This link of an indoor teaching robot joins shoulder to elbow, 290 mm apart, and houses the elbow's chain drive. Heights are from the shoulder axis; the turret lies on one side, the forearm on the other, with 33.5 mm between them. At the shoulder a 27 mm hub passes through, held by retaining compound and, from the forearm side, by six M4 screws on a 36 mm circle; it brings up to 60 N m. At the elbow a 42 × 12 mm bearing sits toward the forearm, and a screwed-on cap holds its partner on the turret side. The chain, 14.4 mm wide, runs round sprockets 54 and 32 mm across it, on 86.6 mm centres; the motor's plate bolts to the turret side, centred at 204 mm, with the motor's shaft 11 mm to the rear of the arm's middle, and slides 3 mm to tension the chain. A gas spring pushes with 140 N on an M5 pivot at 149 mm. 6 mm stop pins stand on the turret side, 29.5 mm above the shoulder axis, and on the forearm side, 28.5 mm from the elbow's: one to its front and one to its rear, both 2 mm below it. A 1 mm cover closes the arm's lower half with six M3 screws. Two inductive sensors on the turret read the arm's foot, 53 mm from the shoulder axis. Each edge takes an M3 screw for a cable tie, at 202 mm in front and 44 mm behind. 20 a year.

A link that is also a gear case wants accurate bores in one stiff piece, so I mill it from solid 6061, 66 mm wide and 32 mm thick. The width goes round the 54 mm chain loop with 3.5 mm walls.

Every pocket opens toward the turret, and so does the elbow's bearing seat. A 3 mm floor closes the forearm side; round the elbow it is 13.5 mm thick, to hold the bearing. That channel has a section modulus of about 8,200 mm³, so 60 N m gives 7 MPa. A rib splits the lower pocket, and the shoulder end stays solid round the hub and its six threads.

The chain case leaves little metal for the screws of motor plate and cap. A ledge at one edge takes two, a 10 mm pillar between the chain's two runs takes two more, and the solid metal at the case's ends takes the rest. The spring's pivot gets a boss of its own, since 3 mm of floor is too thin for an M5 thread. Pocket corners have a 5.5 mm radius, for a stout cutter.

CAD program (CadQuery, mm):

```python
"""Upper arm, in side view: x to the rear, y up from the shoulder axis, z from the turret toward the forearm.

The arm's turret side is z = 13, and its forearm side z = 45.
"""

import math
import cadquery as cq

UPPER_ARM = 290
PITCH = {2.5: 0.45, 3: 0.5, 4: 0.7, 5: 0.8, 6: 1.0}
CORE = {2.5: 2.05, 3: 2.5, 4: 3.3, 5: 4.2, 6: 5.0}
CLEAR = {2.5: 2.9, 3: 3.4, 4: 4.5, 5: 5.5, 6: 6.6}
DRILL_POINT = 140
LEAD_IN, BEVEL = 0.5, 0.8
POCKET_CORNER, BOSS_D = 5.5, 9  # inside corners of milled pockets; the metal round a screw
PRESS = 0.02
THIN_LIP = 1.5
UP, DOWN = (0, 0, 1), (0, 0, -1)
REAR, FRONT = (1, 0, 0), (-1, 0, 0)


def polar(r, angle):
    return r * math.cos(math.radians(angle)), r * math.sin(math.radians(angle))


def circle_of(d, count, start=0, centre=(0, 0)):
    return [(centre[0] + x, centre[1] + y) for x, y in (polar(d / 2, start + k * 360 / count) for k in range(count))]


def at_z(z, points):
    return [(x, y, z) for x, y in points]


class Bearing:
    def __init__(self, bore, outside, width, inner_ring, abutment):
        self.bore, self.outside, self.width = bore, outside, width
        self.inner_ring, self.abutment = inner_ring, abutment
        self.seat = outside - PRESS  # N7


B6004 = Bearing(20, 42, 12, 27, 36)
OVERRUN = 3
DOWEL_DEPTH = 6
SHOULDER_STOP_DEPTH = 20
SHOULDER_STOP_R = 29.5
SHOULDER_STOP_D = 6
ARM_FAR, ARM_NEAR, ARM_WIDTH = 13, 45, 66
DISC_HUB = 27
DISC_SCREWS = circle_of(36, 6)
ARM_WALL, ARM_FLOOR, ARM_CROWN = 3.5, 3, 8
ARM_POCKETS, CASE_START, CASE_END = [(60, 103), (107, 166)], 179, UPPER_ARM + 28.5  # the foot is solid, for the sensors to read
LEDGE_X, LEDGE_SPAN, PILLAR_X, PILLAR_D = -23, (196, 265), 4, 10  # metal for the screws of plate and cap
SPRING_BOSS = (20, 12)
ELBOW_AT = (0, UPPER_ARM)
ELBOW_SEAT = ARM_NEAR - THIN_LIP - B6004.width
RIM_X = 27.5  # the line of the screws in the arm's rim
ARM_COVER_SCREWS = [(x, y) for x in (-RIM_X, RIM_X) for y in (63, 105, 155)]
ELBOW_TENSION = 3
PLATE_BOLT_HOLE = CLEAR[4] + ELBOW_TENSION - 0.5
PLATE_BOLTS, PLATE_SCREWS = [(x, 172) for x in (-12.5, 12.5)], [(x, 236) for x in (-RIM_X, PILLAR_X)]
CAP_SCREWS, CAP_DOWELS = [*((x, 252) for x in (-RIM_X, PILLAR_X)), *((x, 321) for x in (-14, 14))], [(-28, 261), (0, 325)]
TIE_SCREWS = [((-ARM_WIDTH / 2, 202, 29), FRONT), ((ARM_WIDTH / 2, 44, 29), REAR)]
ELBOW_RANGE = 65
ELBOW_STOP_R, ELBOW_STOP_D, ELBOW_STOP_DEPTH = 28.5, 6, 10.5  # two pins in the arm meet a boss on the forearm's side of the joint
STOP_BOSS_HALF = 26
ELBOW_STOPS = [polar(ELBOW_STOP_R, 90 + side * (ELBOW_RANGE + OVERRUN + STOP_BOSS_HALF)) for side in (-1, 1)]
SPRING_FOOT = (0, 149)


def sink(points, way, steps, point=False, angle=DRILL_POINT):
    """The cutter of a stepped hole, rows of (radius, depth), into the face that looks along way."""
    r, depth = steps[-1]
    tip = depth + point * r / math.tan(math.radians(angle / 2))
    profile = [(0, 0), *((r, -z) for r, z in steps), (0, -tip)]
    tool = cq.Workplane("XZ").polyline(profile).close().revolve(360, (0, 0, 0), (0, 1, 0)).val()
    return cq.Compound.makeCompound([tool.moved(cq.Plane(p, normal=way).location) for p in points])


def drilled(points, way, d, depth, blind=False):
    return sink(points, way, [(d / 2, 0), (d / 2, depth)], blind)


def tapped(points, way, m, depth):
    """A blind thread, with its tap hole three pitches deeper."""
    return sink(points, way, [(m / 2, 0), (m / 2, depth), (CORE[m] / 2, depth), (CORE[m] / 2, depth + 3 * PITCH[m])], True)


def dowel_holes(points, way, d, depth, tight=PRESS):
    """Reamed to depth, in a hole drilled 1 deeper."""
    r = (d - tight) / 2
    return sink(points, way, [(r, 0), (r, depth), (d / 2 - 0.1, depth), (d / 2 - 0.1, depth + 1)], True)


def bored(point, way, d, depth, through=None):
    """A seat with its lead-in; through: diameter and depth of the hole behind its shoulder."""
    rest = [(through[0] / 2, depth), (through[0] / 2, through[1])] if through else []
    return sink([point], way, [(d / 2 + LEAD_IN, 0), (d / 2, LEAD_IN), (d / 2, depth), *rest])


def span(sketch, x0, x1, y0, y1, mode="a"):
    """A rectangle by its edges, in the sketch at hand."""
    return sketch.push([((x0 + x1) / 2, (y0 + y1) / 2)]).rect(x1 - x0, y1 - y0, mode=mode)


def milled(sketch, radius, depth):
    """A pocket from the arm's turret side, its outline as a cutter of this radius leaves it."""
    pockets = []
    for face in sketch.reset().clean().reset().faces().vals():
        outline = face.outerWire().offset2D(-radius)[0].offset2D(radius)[0]
        pocket = cq.Solid.extrudeLinear(outline, [], cq.Vector(0, 0, depth))
        pockets.append(pocket.moved(cq.Location((0, 0, ARM_FAR))))
    return cq.Compound.makeCompound(pockets)


def moved(points, by):
    return [(x + by[0], y + by[1]) for x, y in points]


inside, depth = ARM_WIDTH / 2 - ARM_WALL, ARM_NEAR - ARM_FLOOR - ARM_FAR

light = cq.Sketch()  # two pockets with a rib between them
for ends in ARM_POCKETS:
    span(light, -inside, inside, *ends)
light.push([(math.copysign(ARM_WIDTH / 2, x), y) for x, y in ARM_COVER_SCREWS])
light.slot(ARM_WIDTH - 2 * RIM_X, BOSS_D, mode="s")
light.push([(0, SPRING_FOOT[1] + SPRING_BOSS[0] / 2)]).slot(*SPRING_BOSS, angle=90, mode="s")

case = cq.Sketch()  # chain case
span(case, -inside, inside, CASE_START, UPPER_ARM)
case.push([ELBOW_AT]).circle(inside)
span(case, -inside, LEDGE_X, *LEDGE_SPAN, mode="s")
span(case, -inside, inside, CASE_END, UPPER_ARM + inside, mode="s")

# stands between the chain's runs
pillar_at = (PILLAR_X, (PLATE_SCREWS[1][1] + CAP_SCREWS[1][1]) / 2)
pillar_span = CAP_SCREWS[1][1] - PLATE_SCREWS[1][1]
pillar = (
    cq.Workplane("XY", origin=(*pillar_at, ARM_FAR))
    .slot2D(pillar_span + PILLAR_D, PILLAR_D, 90)
    .extrude(depth)
)

deep = cq.Sketch()
span(deep, LEDGE_X, inside, CASE_START, CAP_SCREWS[1][1])
deep.push([pillar_at]).slot(pillar_span, PILLAR_D, angle=90, mode="s")

part = (
    cq.Workplane("XY", origin=(0, (UPPER_ARM + ARM_CROWN) / 2, ARM_FAR))
    .slot2D(UPPER_ARM + ARM_CROWN + ARM_WIDTH, ARM_WIDTH, 90)
    .extrude(ARM_NEAR - ARM_FAR)
    .faces(">Z")
    .edges()
    .chamfer(BEVEL)
    .cut(milled(light, POCKET_CORNER, depth))
    .cut(milled(case, POCKET_CORNER, ELBOW_SEAT - ARM_FAR))
    .cut(milled(deep, POCKET_CORNER, depth))
    .union(pillar)
    .cut(bored((0, 0, ARM_NEAR), UP, DISC_HUB, ARM_NEAR - ARM_FAR))
    .cut(bored((*ELBOW_AT, ELBOW_SEAT), DOWN, B6004.seat, B6004.width, (B6004.abutment, ARM_NEAR - ELBOW_SEAT)))
    .cut(tapped(at_z(ARM_NEAR, DISC_SCREWS), UP, 4, 11))
    .cut(tapped([(*SPRING_FOOT, ARM_NEAR)], UP, 5, 9))
    .cut(drilled(at_z(ARM_NEAR, PLATE_BOLTS), UP, PLATE_BOLT_HOLE, ARM_NEAR - ARM_FAR))
    .cut(dowel_holes(at_z(ARM_NEAR, moved(ELBOW_STOPS, ELBOW_AT)), UP, ELBOW_STOP_D, ELBOW_STOP_DEPTH))
    .cut(tapped(at_z(ARM_FAR, ARM_COVER_SCREWS), DOWN, 3, 7.5))
    .cut(tapped(at_z(ARM_FAR, PLATE_SCREWS + CAP_SCREWS), DOWN, 4, 11.5))
    .cut(dowel_holes(at_z(ARM_FAR, CAP_DOWELS), DOWN, 3, DOWEL_DEPTH))
    .cut(dowel_holes([(0, SHOULDER_STOP_R, ARM_FAR)], DOWN, SHOULDER_STOP_D, SHOULDER_STOP_DEPTH))
)
for point, way in TIE_SCREWS:
    part = part.cut(tapped([point], way, 3, 4.5))

result = part
```
